- Carries the two jaws at the end of a light robot arm worked by syringes. Datum: middle of the back edge, y forward.
- Two forearm rails, 2.5 mm thick, cross it on edge at x = ±13.55. Their own slots start 6 mm ahead of the back edge.
- Jaw pivots: M3 screws at x = ±30.5, y = 45, each with a stack of 16 mm washers on the upper face.
- Each jaw's link loads its pivot with up to about 17 N in the plane of the plate. The jaws carry 20 g about 60 mm ahead of the pivots.
- It hangs far from the shoulder, so every gram counts.
- Classroom air, wet fingers. 5,000 a year.

The jaws' pivots are wider apart than the rails, so the plate spreads from a 50 mm back edge to two lobes, 77 mm over all. It is laser-cut from 2.5 mm plywood.

Each lobe has an 8 mm radius, the same as the washers it supports, and a 3.2 mm hole. Between the lobes nothing needs support, so the front edge is cut back to 28 mm from the rear, which saves weight at the arm's far end.

Two notches, 2.6 mm wide and 6 mm deep, are halved with the rails. The joint holds the plate square in both directions without brackets. The rear corners are R6.

The model, in CadQuery:

```python
"""Palm. The origin is the middle of the back edge; the jaws lie toward -y."""

from math import acos, atan2, cos, dist, sin
import cadquery as cq

T = 2.5  # basswood model plywood, sanded; set to each batch as measured (2.3 to 2.7), and every slot and stack follows
SLOT_PLAY = 0.1  # across the sheet, for glue
END_PLAY = 0.2  # between plates that turn on each other
PIVOT_HOLE = 3.2  # clears an M3 screw, which stands still in this plate while the jaw turns on it
GAP = 25  # between the two side plates of the arm's tower
CAGE_W = GAP - 2 * END_PLAY  # width of the plywood cages that hold the arm's syringes
FOREARM_GAP = CAGE_W  # between the rails: the cage of the jaws' syringe is glued flat to both
PALM_NOTCH = 6
PALM_BACK_W, PALM_BACK_R, PALM_LOBE_R = 50, 6, 8
PALM_WINDOW_W, PALM_WINDOW_AT = 33, 28
JAW_PITCH, JAW_AT = 61, 45  # pivots, apart and from the palm's back edge


def tangent(point, centre, radius, side):
    """Where a line from the point touches the circle, passing it on the right (1) or the left (-1)."""
    angle = atan2(point[1] - centre[1], point[0] - centre[0]) + side * acos(radius / dist(point, centre))
    return centre[0] + radius * cos(angle), centre[1] + radius * sin(angle)


pivot, corner, window = (JAW_PITCH / 2, -JAW_AT), (PALM_BACK_W / 2, 0), (PALM_WINDOW_W / 2, -PALM_WINDOW_AT)
outer, inner = tangent(corner, pivot, PALM_LOBE_R, -1), tangent(window, pivot, PALM_LOBE_R, 1)

openings = (
    cq.Workplane("XY")
    .moveTo((FOREARM_GAP + T) / 2, 0)
    .rect(T + SLOT_PLAY, 2 * PALM_NOTCH)
    .moveTo(*pivot)
    .circle(PIVOT_HOLE / 2)
    .extrude(T)
)

palm = (
    cq.Workplane("XY")
    .moveTo(*outer)
    .lineTo(*corner)
    .lineTo(0, 0)
    .lineTo(0, -PALM_WINDOW_AT)
    .lineTo(*window)
    .lineTo(*inner)
    .threePointArc((pivot[0], pivot[1] - PALM_LOBE_R), outer)
    .close()
    .extrude(T)
    .edges("|Z")
    .edges(cq.selectors.NearestToPointSelector((corner[0], corner[1], T / 2)))
    .fillet(PALM_BACK_R)
    .cut(openings)
    .mirror("YZ", union=True)
)

result = palm
```
